A robot's tool hose slides through a holder that stands out over the arm. The rail carries that holder.

- Three clamping blocks, each 40 mm long and bored 30.1 mm, grip the rail. Their middles lie at 0, 70 and 400 mm.
- The first two are fixed to the arm; the third carries the holder and is turned to its angle when the hose is set up.
- The hose pulls with up to 200 N across the rail, at a point 135 mm above its axis.
- A set screw in each block presses on the rail.
- Hosed down often, and in plain view. Needed: 300 a year.

From the face of the second block to the middle of the third is 310 mm, so 200 N bends the rail with 62 N·m. A 30 × 3 mm tube has a section modulus of 1,565 mm³, which gives 40 MPa, and the third block sags about 0.4 mm. The holder's height adds a twist of 27 N·m, or 9 MPa of shear. A solid bar would be nearly three times as heavy for no use.

A round section lets the third block turn to any angle before its set screw is tightened. The 3 mm wall stands up to the screws' points.

Stainless steel 304 needs no coating, which set screws and sliding blocks would scratch through. The tube is ordered with its outside held to 30 h9, as ordinary stock may measure 30.15 mm and wouldn't enter the 30.1 mm bores. The only work is then to saw it to 500 mm and deburr its ends. It runs 35 mm past the first block's middle and 65 mm past the third's, which leaves some room to shift the holder.

CAD program (build123d, mm):

```python
"""Hose rail. It runs along z from its end at z = 0; the first block's middle lies at z = 35."""

import math
from functools import cache
from build123d import *

HERE = Location()
CUT = Mode.SUBTRACT


def rectangle(x0, x1, y0, y1, r=0):
    return [(x0, y0, r), (x1, y0, r), (x1, y1, r), (x0, y1, r)]


RAIL = 30
RAIL_WALL = 3
RAIL_LONG = 500


def outline(points):
    """A sketch from corners (x, y); a third number rounds that corner."""
    edges, ends = [], []
    for before, (x, y, *r), after in zip(points[-1:] + points[:-1], points, points[1:] + points[:1]):
        corner = Vector(x, y)
        if r and r[0]:
            u, v = ((Vector(*p[:2]) - corner).normalized() for p in (before, after))
            half = math.acos(u.dot(v)) / 2
            ends.append([corner + way * (r[0] / math.tan(half)) for way in (u, v)])
            edges.append(Edge.make_three_point_arc(ends[-1][0], corner + (u + v).normalized() * (r[0] / math.sin(half) - r[0]), ends[-1][1]))
        else:
            ends.append([corner, corner])
    edges += [Edge.make_line(a[1], b[0]) for a, b in zip(ends, ends[1:] + ends[:1]) if (a[1] - b[0]).length > 1e-6]
    return Face(Wire(edges))


def turned(profile, at=HERE, mode=Mode.ADD, arc=360):
    """Revolves a profile of (radius, z) about z."""
    return revolve(at * Rot(90, 0, 0) * outline(profile), Axis.Z.located(at), arc, mode=mode)


def grooves(*rings):
    for d, z0, z1 in rings:
        turned(rectangle(d / 2, d / 2 + 6, z0, z1), mode=CUT)


def plain_turned(profile, *rings):
    with BuildPart() as piece:
        turned(profile)
        grooves(*rings)
    return piece.part


@cache
def make_rail(long):
    return plain_turned(rectangle(RAIL / 2 - RAIL_WALL, RAIL / 2, 0, long))


result = make_rail(RAIL_LONG)
```
